Each of two boom spools in a spacecraft turns on a fixed aluminium post and needs a plain bearing at either end; four are made a year.

- Post: 14.8 mm across.
- Spool: an aluminium hub, bored 18.0 mm right through. A 4 mm gear with an 18.1 mm hole covers its lower end, a 1 mm disc with an 18.2 mm hole its upper end. One bearing must suit both.
- Beyond gear and disc there are 2 mm to a fixed plate, which the bearing also keeps the spool from rubbing on.
- Screw heads on the gear and disc begin 12.6 mm from the axis.
- Load: 100 N on each at launch, a few newtons in use, about 1 turn a minute.
- Vacuum, no lubricant, +20 to -80 °C, and never seized.

PTFE runs dry in vacuum and does not stick after months at rest. Its fault is shrinkage, 0.011 % per kelvin more than aluminium's. Over 100 K a 15 mm bore closes by 0.165 mm on a post of 14.8, which leaves 0.035 mm for a sleeve that keeps its turned size.

The sleeve is 18.08 mm outside, a 0.08 mm press in the hub, and 10 mm long. Below, 4 mm pass through the gear and 6 grip the hub; above, 9 grip. In the cold the press fit loosens, but the flange cannot leave the 2 mm gap, so the bushing stays captive.

The press also closes the bore by about 0.08 mm, and PTFE creeps: after months in the hub it may not spring back. At -80 °C the bore is then up to 0.165 + 0.08 - 0.2 = 0.045 mm too tight, and grips the post. But the seat is by then 18 × 1.1 % = 0.2 mm loose in the hub, so the spool turns on the seat instead and does not seize.

That flange is 24 mm across, 0.6 mm clear of the screw heads, and 1.85 mm thick. It leaves 0.15 mm to the plate and serves as thrust washer. At launch the bore sees 100/(15 × 11.85) = 0.6 MPa.

Seat, shoulder and bore are turned in one chucking, so they are concentric. A 0.4 mm chamfer starts the press.

The model, in CadQuery:

```python
"""Spool bushing."""

import cadquery as cq

HUB_BORE = 18
SPOOL_POST_D, BUSH_LIP, BUSH_L = 15, 1.85, 10
BUSH_PRESS = 0.08


def turned(profile):
    """A body of revolution about z from (radius, z) corners."""
    return cq.Workplane("XZ").polyline(profile).close().revolve(360, (0, 0), (0, 1))


def bushing_profile(hole, housing, lip):
    """A flanged sleeve, tight in its housing; the flange lies under z = 0."""
    r = (housing + BUSH_PRESS) / 2
    return [(hole / 2, -BUSH_LIP), (lip / 2, -BUSH_LIP), (lip / 2, 0), (r, 0), (r, BUSH_L - 0.4), (r - 0.4, BUSH_L), (hole / 2, BUSH_L)]


SPOOL_BUSH = (SPOOL_POST_D, HUB_BORE, 24)

result = turned(bushing_profile(*SPOOL_BUSH))
```
